Hydraulic rods push up the top of a forklift's moving mast, and the chain sheaves hang from the same place. This part joins them. Datum: mast centre line (y) and chassis front edge (x, rearward).

- Two rods, 40 mm across with M16 threads in their ends, push from below at (190, ±330), up to 29.5 kN each.
- Two sheaves pull down at |y| = 200 with nearly the same force. Each hangs from two 12.7 mm lugs, welded on at x 100 to 210, |y| 163 to 176 and 224 to 237.
- Two rail ends, welded on: x 3 to 150, |y| 268 to 324.
- Two bars, welded to the rails, end under it: x 105 to 131, |y| 324 to 364.
- The carriage's two cheeks, x 37 to 134, |y| 244 to 263, stop against its underside if the carriage runs 20 mm past full lift.
- Keep at least a factor of 2 against yield.
- Used indoors, 300 a year.

Each rod pushes 130 mm outside its sheave, so the middle of the head bends under 29.5 kN x 130 mm = 3.8 kN m. A flat bar of plate does this with the fewest welds.

Between the sheaves it is 139 mm wide, from x = 85 to 224, which covers the lugs. At 31.75 mm thick it sees 164 MPa, a factor of 2.1 in S355. A 25.4 mm plate would reach 256 MPa and miss the limit.

Outward the outline follows what stands below: wings reach forward to x = -5 over the cheeks and rails, and ears go out to |y| = 370 over bars and rods. The edges leave room for fillet welds. The plate is flame cut, as it is too thick for most lasers, and two drilled 17.5 mm holes pass the rods' screws.

CAD program (build123d, mm):

```python
"""Mast head."""

from functools import cache
from build123d import *

T19 = 19.05
T32 = 31.75
CLEAR = {3: 3.4, 4: 4.5, 5: 5.5, 6: 6.6, 8: 9, 10: 11, 12: 13.5, 16: 17.5}
RAIL_W, RAIL_H, RAIL_WALL, RAIL_GAP = 147, 56, 18, 5
RAIL_REAR = 150
OUTER_Y = 385
RAIL_FRONT = RAIL_REAR - RAIL_W
INNER_Y = OUTER_Y - RAIL_H - RAIL_GAP
TRACK_W = 40
TRACK_T = 25
TRACK_X = RAIL_REAR - RAIL_WALL - 1.5 - TRACK_T
CYL_X = 190
CYL_Y = 330
CHEEK_OUT = INNER_Y - RAIL_H - RAIL_GAP
CHEEK_IN = CHEEK_OUT - T19
SIDES = (-1, 1)


def outline(*corners, on=Plane.XY):
    """A closed sketch through corners (u, v) or (u, v, radius)."""
    with BuildSketch() as sketch:
        Polygon(*[c[:2] for c in corners], align=None)
        for u, v, r in (c for c in corners if len(c) == 3 and c[2]):
            fillet(sketch.vertices().sort_by_distance((u, v, 0))[0], r)
    face = sketch.face()
    return on * (face if face.normal_at().Z > 0 else -face)


def both(*half):
    """Corners on one side of the u axis, and their mirror images."""
    return [*half, *[(c[0], -c[1], *c[2:]) for c in reversed(half) if c[1]]]


CYLINDERS = [(CYL_X, s * CYL_Y) for s in SIDES]


@cache
def make_mast_head():
    with BuildPart() as head:
        extrude(outline(*both((85, CHEEK_IN - 40, 30), (RAIL_FRONT - 8, CHEEK_IN - 10, 10), (RAIL_FRONT - 8, INNER_Y + 8, 8),
            (TRACK_X - 45, INNER_Y + 8, 20), (TRACK_X - 10, INNER_Y + TRACK_W + 6, 20), (CYL_X + 34, INNER_Y + TRACK_W + 6, 28))), T32)
        with Locations(*CYLINDERS):
            Hole(CLEAR[16] / 2)
    return head.part


result = make_mast_head()
```
